This is the right-hand skin of a machine cabinet, between a front leg and the wrapped end of the rear skin. Datum: the cabinet's middle, front to back, and the floor.

- Leg and rear skin end at −442 and +442 mm. Their outer faces are in line with this wall's.
- The frame's outer face lies 30 mm further in. The wall covers heights 135 to 732 mm; the table starts at 733.
- A removable cover, 940 x 447 mm, is centred at height 391.5. Its six M5 screws sit at −400, 0 and 400 mm, 205 mm above and below that centre. Behind it, service needs an opening of at least 700 x 330 mm.
- Stop button, key switch and reset button, each for a 22.5 mm hole, sit at −350, −290 and −230 mm, height 641.

A struck stop button pushes with 150 N. We build 200 a year for workshop use.

At 200 a year a laser-cut and folded sheet needs no tool of its own. I use 2 mm DC01, which folds well and can be welded to the leg and the rear skin.

The face becomes 884 x 597 mm. Flanges along the top and bottom reach 30 mm in, to the plane of the frame, and stiffen the long edges.

The service opening is 760 x 370 mm with 15 mm corners. It leaves a strip of 155 mm above it, unbroken from end to end, where the three 22.5 mm button holes sit, 91 mm below the top edge. This strip and its flange take the push on a struck button.

2 mm of sheet would hold only two and a half turns of M5. The cover's six holes are therefore 7.1 mm, for pressed-in threaded standoffs. They lie 20 mm outside the opening's edge.

The part in OpenSCAD (millimetres):

```openscad
// Right wall. The origin lies on the outer face, at the cabinet's middle and 433.5 mm above the floor; x runs to the rear, y down and z inward.

$fn = 96;

SIDES = [-1, 1];
WIDTH = 1500;
DEPTH = 1100;
TABLE_TOP = 745;
TABLE_T = 12;
TABLE_UNDER = TABLE_TOP - TABLE_T;
TUBE = 60;
POST_X = 690;
SILL_Z = 135;
SKIN = 2;
BEND_R = 2;
SKIN_TOP = TABLE_UNDER - 1;
RECESS = 108;
PANEL_Z = 391.5;
SIDE_SCREWS = [for (x = [-400, 0, 400], j = SIDES) [x, j * 205]];
OPENING_H = 370;
WALL_Z = (SILL_Z + SKIN_TOP) / 2;
WALL_H = SKIN_TOP - SILL_Z;
BAND_Z = 641;  // height of the fittings above the panels

// on the right wall
STOP_Y = -350;
KEY_Y = -290;
RESET_Y = -230;
BUTTON_HOLE = 22.5;

EPS = 0.01;

// Holes through a sheet that lies on z = 0.
module drill(points, d, depth) {
    for (p = points)
        translate([p[0], p[1], -EPS])
            cylinder(d = d, h = depth + 2 * EPS);
}

// Rectangle with round corners.
module rounded(w, h, r) {
    offset(r = r)
        square([w - 2 * r, h - 2 * r], center = true);
}

// Area between two upright sides, with round lower corners about (+-x, y).
module trough(x, y, r, top) {
    hull() {
        for (side = SIDES)
            translate([side * x, y])
                circle(r = r);
        translate([-x - r, y])
            square([2 * (x + r), top - y]);
    }
}

// Sheet on z = 0, with a flange bent up at each end of the span in y, and length long in x.
module folded(span, flange, length, t, r = BEND_R) {
    bend_x = span / 2 - r - t;
    rotate([90, 0, 90])
        linear_extrude(height = length, center = true)
            difference() {
                trough(bend_x, r + t, r + t, flange);
                trough(bend_x, r + t, r, flange + 1);
            }
}

// x runs along the wall and y down; fittings are [x, diameter].
module side_wall(fittings) {
    difference() {
        folded(WALL_H, WIDTH / 2 - POST_X - TUBE / 2, DEPTH - 2 * RECESS, SKIN);

        translate([0, WALL_Z - PANEL_Z, -EPS])
            linear_extrude(height = SKIN + 2 * EPS)
                rounded(760, OPENING_H, 15);

        translate([0, WALL_Z - PANEL_Z, 0])
            drill(SIDE_SCREWS, 7.1, SKIN);  // M5 standoffs

        for (f = fittings)
            drill([[f[0], WALL_Z - BAND_Z]], f[1], SKIN);
    }
}

side_wall([for (y = [STOP_Y, KEY_Y, RESET_Y]) [y, BUTTON_HOLE]]);
```
